The replaceable face of a suction pad that lifts circuit boards full of holes. Users change it by hand, without tools or glue.

- Above: a flat plate of 41.5 x 29.5 with round ports 3.3 wide and 1.8 deep, nine by six at 4.5 pitch. One cup hangs under each port, sealed from its neighbours.
- Filter cloth of 40 x 28 x 0.1 must stay in the pad, across every air passage.
- Holding: 20 N with all cups sealed at -60 kPa.
- Any clear patch of 9 x 9 on the board must take a whole cup.
- Pressed down with 7 to 11 N, every cup must seal on work 1° out of level.
- Cut-board dust, 10 to 40 °C.
- 1,500 a year, spares apart.

At a pitch of 4.5, a 9 mm patch leaves 4.5 for the lip. I use 3.5, which also leaves 1 mm between cups for the mould. A 0.25 flat on the lip gives a sealing circle of 3.0, and 54 of them hold 23 N at -60 kPa.

One degree over the cup field is 0.7 mm, so the cups are bellows. The fold's bore is wider than the waist's outside, which leaves a web free to bend. Whether 1° seals at 7 to 11 N is to be tested.

Silicone of 35 Shore A should be soft enough for that. Softer lips would draw in under vacuum and let go early. The bellows' walls are 0.5, the least that this shop's mould fills.

The base is 3.2 thick, with the cloth moulded into its middle. Nipples of 3.7 x 1.4 push into the ports, 0.4 tight, to seal and hold. The folds are undercut, so the pad is compression moulded in a split mould with loose bars between the rows.

The model, in CadQuery:

```python
"""Cup pad. Between the cups the silicone fills the screen's weave."""

import cadquery as cq

BREAK = 0.3  # edge break and lead-in
DEBURR = 0.1
CUP_COLUMNS, CUP_PITCH = 9, 4.5
CUP_ROWS = 6  # rows in all
CUP_H = 4.3
CUP_WALL = 0.5  # square to the flanks, the least that the mould fills
LIP_D = 3.5
LIP_EDGE, LIP_LAND = 0.3, 0.25  # a flat in place of a feather edge
WAIST_D, WAIST_Z = 2.2, 0.8
WAIST_BAND = 0.6  # height of the waist's bore
FOLD_D, FOLD_Z = 3.5, 1.5
FOLD_TIP_D, FOLD_TIP_Z = 4, 1.4  # where the fold's flanks would meet; a radius of one wall rounds it off to FOLD_D
NECK_D, NECK_Z = 2.7, 2.2
CUP_ROOT_D = 2.9
NECK_BORE = 1.4  # the neck is thick, and stays round under vacuum
PAD_T = 3.2
NIPPLE_D, NIPPLE_H = 3.7, 1.4  # one over each cup, 0.4 tight in its port: it seals that cup from the next and holds the pad
WINDOW_D = 2.2  # the nipple's bore, across which the screen lies bare
SCREEN_L, SCREEN_W, SCREEN_R, SCREEN_T = 40, 28, 1, 0.1  # filter cloth with meshes of 0.04, moulded into the pad
PLATE_L = 41.5
PLATE_W = 29.5
SCREEN_Z = CUP_H + (PAD_T - SCREEN_T) / 2
PLATE_Z = CUP_H + PAD_T

CUPS = cq.Workplane("XY").rarray(CUP_PITCH, CUP_PITCH, CUP_COLUMNS, CUP_ROWS)
UP = (True, True, False)


def half_section(*corners):
    """The outline of a turned shape, from (diameter, z) corners."""
    return cq.Workplane("XZ").polyline([(d / 2, z) for d, z in corners]).close()


def rims(part, d, z):
    """The round edges of that diameter at that height."""
    return part.edges("%CIRCLE").filter(lambda e: abs(2 * e.radius() - d) < 1e-3 and abs(e.Center().z - z) < 1e-3)


def make_cup():
    """One bellows cup of 1.5 folds, solid, its lip on z = 0."""
    cup = half_section(
        (0, 0), (LIP_D, 0), (LIP_D, LIP_EDGE), (WAIST_D, WAIST_Z), (FOLD_TIP_D, FOLD_TIP_Z),
        (NECK_D, NECK_Z), (CUP_ROOT_D, CUP_H), (0, CUP_H),
    ).revolve(360, (0, 0), (0, 1))
    return rims(cup, FOLD_TIP_D, FOLD_TIP_Z).fillet(CUP_WALL)


def make_cup_bore():
    """The air in one cup, from its lip to the top of its nipple."""
    waist, fold, top = WAIST_D - 2 * CUP_WALL, FOLD_D - 2 * CUP_WALL, PLATE_Z + NIPPLE_H
    bore = half_section(
        (0, 0), (LIP_D - 2 * LIP_LAND, 0), (waist, WAIST_Z - WAIST_BAND / 2), (waist, WAIST_Z + WAIST_BAND / 2), (fold, FOLD_Z),
        (NECK_BORE, NECK_Z), (NECK_BORE, CUP_H), (WINDOW_D, SCREEN_Z), (WINDOW_D, top), (0, top),
    ).revolve(360, (0, 0), (0, 1))
    return rims(bore, fold, FOLD_Z).fillet(DEBURR)


def make_nipple():
    return (
        cq.Workplane("XY", origin=(0, 0, PLATE_Z))
        .circle(NIPPLE_D / 2)
        .extrude(NIPPLE_H)
        .faces(">Z")
        .edges()
        .chamfer(BREAK)
    )


def make_screen():
    return (
        cq.Workplane("XY", origin=(0, 0, SCREEN_Z))
        .box(SCREEN_L, SCREEN_W, SCREEN_T, centered=UP)
        .edges("|Z")
        .fillet(SCREEN_R)
    )


cup, bore, nipple, screen = make_cup(), make_cup_bore(), make_nipple(), make_screen()
result = (
    cq.Workplane("XY", origin=(0, 0, CUP_H))
    .box(PLATE_L, PLATE_W, PAD_T, centered=UP)
    .union(CUPS.eachpoint(lambda loc: nipple.val().moved(loc)))
    .union(CUPS.eachpoint(lambda loc: cup.val().moved(loc)))
    .cut(CUPS.eachpoint(lambda loc: bore.val().moved(loc)))
    .cut(screen)
)
```
